Two upright 30 mm shafts in a mower's cutter drive, one on the deck and one above the belts, each need the same carrier for two 6206-2RS C3 bearings, sealed on both sides, 62 mm outside and 16 mm wide. It sits on sheet with a hole of 76.3 or 76.4 mm and four M8 bolts on a 96 mm circle; measured upward from that seat, the bearings' outer end faces must lie at -3 and +59 mm. A lost blade shakes the lower shaft with 3.5 kN, 70 mm below the seat, belts pull the upper one with 1.5 kN, 46 mm below it, both run outdoors in dust and wet, and 800 carriers are needed a year.

Everything here lies round one axis except four holes, so I turn it from bar and drill the flange in a jig. Aluminium 6061-T6 cuts fast and weighs about a third of steel.

The body is 76 mm across and 62 mm long. Its lowest 3 mm drop into the sheet's hole and centre it. A bearing seat at each end is bored 61.97 mm for a press fit, with a 55 mm bore between them that leaves a shoulder for each outer ring. The wall round the seats is 7 mm.

The lost blade is the worst case. The lower bearing then takes 3.5 × (75 + 46) / 46 = 9.2 kN, under its static rating of about 11 kN. The flange, 116 mm across and 10 mm thick, spreads the 245 N m of tipping over the four bolts.

The part in build123d (millimetres):

```python
"""Bearing housing. Its flange seats on z = 0."""

import math
from build123d import *

CLEAR = {3: 3.4, 4: 4.5, 5: 5.5, 6: 6.6, 8: 9, 10: 11, 12: 13.5}  # ISO 273 clearance holes
LEAD = 0.5  # lead-in chamfers
SHAFT_BEARING = (30, 62, 16)
SEAT_D = SHAFT_BEARING[1] - 0.03
HOUSING_L, HOUSING_D, HOUSING_PILOT, HOUSING_FLANGE, HOUSING_PCD = 62, 76, 3, (116, 10), 96


def sin(a):
    return math.sin(math.radians(a))


def cos(a):
    return math.cos(math.radians(a))


def polar(r, a, about=(0, 0)):
    return (about[0] + r * cos(a), about[1] + r * sin(a))


def outline(corners, plane=Plane.XY):
    """A polygon from corners (u, v) or (u, v, radius)."""
    with BuildSketch() as sketch:
        area = sum(a[0] * b[1] - a[1] * b[0] for a, b in zip(corners, [*corners[1:], corners[0]]))
        Polygon(*[c[:2] for c in corners[::1 if area > 0 else -1]], align=None)
        for u, v, *radius in corners:
            if radius and radius[0]:
                fillet(sketch.vertices().sort_by_distance((u, v, 0))[0], radius[0])
    return sketch.sketch.moved(plane.location)


def section(corners):
    """Half the section of a turned piece, from corners (r, z) or (r, z, chamfer)."""
    points = []
    for before, (r, z, *edge), after in zip([corners[-1], *corners], corners, [*corners[1:], corners[0]]):
        for other in (before, after) if edge else ():
            share = edge[0] / math.dist((r, z), other[:2])
            points.append((r + (other[0] - r) * share, z + (other[1] - z) * share))
        points += [] if edge else [(r, z)]
    return outline(points, Plane.XZ)


def ring_of(d, angles):
    return [polar(d / 2, a) for a in angles]


CROSS = (45, 135, 225, 315)
UP = (Align.CENTER, Align.CENTER, Align.MIN)


def rod(d, low, high, centre=(0, 0), mode=Mode.ADD):
    with Locations((*centre, low)):
        Cylinder(d / 2, high - low, align=UP, mode=mode)


HOUSING_BOLTS = ring_of(HOUSING_PCD, CROSS)
HOUSING_ENDS = (-HOUSING_PILOT, HOUSING_L - HOUSING_PILOT)

(low, high), (flange_d, flange_t), r = HOUSING_ENDS, HOUSING_FLANGE, HOUSING_D / 2
seat, wide = SEAT_D / 2, SHAFT_BEARING[2]
with BuildPart() as housing:
    revolve(section([(seat, low, LEAD), (r, low, LEAD), (r, 0), (flange_d / 2, 0), (flange_d / 2, flange_t, LEAD), (r, flange_t), (r, high, 1), (seat, high, LEAD),
                     (seat, high - wide), (27.5, high - wide), (27.5, low + wide), (seat, low + wide)]), Axis.Z)
    for place in HOUSING_BOLTS:
        rod(CLEAR[8], 0, flange_t, place, Mode.SUBTRACT)

result = housing.part
```
